The fixed half of a small outrunner motor for a quadcopter. It holds the stator and the shaft's bearings. 20,000 a year are needed.

Heights are from the mounting face.
- Below: a plastic pad. Four M3 screws come up through it and enter 3.2 mm, in crossed pairs 16 and 19 mm apart.
- Stator: bore 11 mm, from 5.7 to 17.7 mm high, bonded on. Its coils hang down to 4.1 mm.
- Shaft: 4 mm, in two ball bearings 4 x 9 x 4 mm.
- Rotor: a ring 27.6 mm across turns round the stator, its lower edge 4.2 mm high. The rotor's roof is 20.9 mm high, and a spring washer 0.5 mm high goes between it and the upper bearing.
- Three phase wires must get out, and cooling air must get in.
- Load: 8 N of thrust pulling the shaft up, passed to the lower bearing, and 0.12 N m of torque.

Everything here hangs on concentric seats, so the part is turned from 6061-T6 bar, which also leads heat out of the stator.

A tube of 10.96 mm fits the stator's bore with a thin glue gap, and a 12 mm shoulder sets its height. The bearings sit in the two ends of the tube, 16.4 mm apart between centres, as far as the height allows. Each is pressed into an 8.99 mm seat against a shoulder. The thrust pushes the lower bearing against its shoulder, not out of its seat.

The flange is 26.6 mm across and 3.6 mm thick, which leaves 0.6 mm under the turning ring. Its M3 threads go right through. The screws stop 0.9 mm short of the coils.

Four milled notches, 7 mm wide, lie between the screw holes. They let air in, and the phase wires leave by one of them.

The part in CadQuery (millimetres):

```python
"""Motor base."""

import math
import cadquery as cq

MOTOR_PAIRS = (16, 19)  # standard 16 x 19 cross of M3 screws
MOTOR_HOLES = [(s * d / 2 * math.sqrt(0.5), s * k * d / 2 * math.sqrt(0.5)) for d, k in zip(MOTOR_PAIRS, (1, -1)) for s in (1, -1)]
BASE_D, BASE_T, BASE_CHAMFER = 26.6, 3.6, 1.2
TUBE_D, TUBE_TOP, TUBE_BORE, TUBE_SHOULDER_D = 10.96, 20.4, 7.5, 12
BASE_NOTCH, BASE_NOTCHES = (7.4, 7, 1.6), 4  # inner radius, width, corner; air enters by them, and the phase wires leave by one
BEARING_D = 9
BEARING_W = 4
BEARING_ZS, BEARING_SEAT = (0, TUBE_TOP - BEARING_W), BEARING_D - 0.01  # N7 seats
STACK_Z = 5.7
BASE_OUTSIDE = [(BASE_D / 2 - BASE_CHAMFER, 0), (BASE_D / 2, BASE_CHAMFER), (BASE_D / 2, BASE_T), (TUBE_SHOULDER_D / 2, BASE_T),
                (TUBE_SHOULDER_D / 2, STACK_Z), (TUBE_D / 2, STACK_Z), (TUBE_D / 2, TUBE_TOP - 0.3), (TUBE_D / 2 - 0.3, TUBE_TOP)]


def make_motor_base():
    seat, bore, lead = BEARING_SEAT / 2, TUBE_BORE / 2, 0.3
    inner_radius, width, corner = BASE_NOTCH
    base = (
        cq.Workplane("XZ")  # a bearing seat in each end of the tube
        .polyline([*BASE_OUTSIDE, (seat + lead, TUBE_TOP), (seat, TUBE_TOP - lead), (seat, BEARING_ZS[1]), (bore, BEARING_ZS[1]),
                   (bore, BEARING_W), (seat, BEARING_W), (seat, lead), (seat + lead, 0)])
        .close()
        .revolve(360, (0, 0, 0), (0, 1, 0))
    )
    notch = (
        cq.Workplane("XY")
        .box(BASE_D / 2, width, BASE_T, centered=(False, True, False))
        .edges("|Z")
        .fillet(corner)
        .translate((inner_radius, 0, 0))
    )
    for i in range(BASE_NOTCHES):
        base = base.cut(notch.rotate((0, 0, 0), (0, 0, 1), i * 360 / BASE_NOTCHES))
    holes = cq.Workplane("XY").pushPoints(MOTOR_HOLES).circle(3 / 2).extrude(BASE_T)  # M3
    return base.cut(holes)


result = make_motor_base()
```
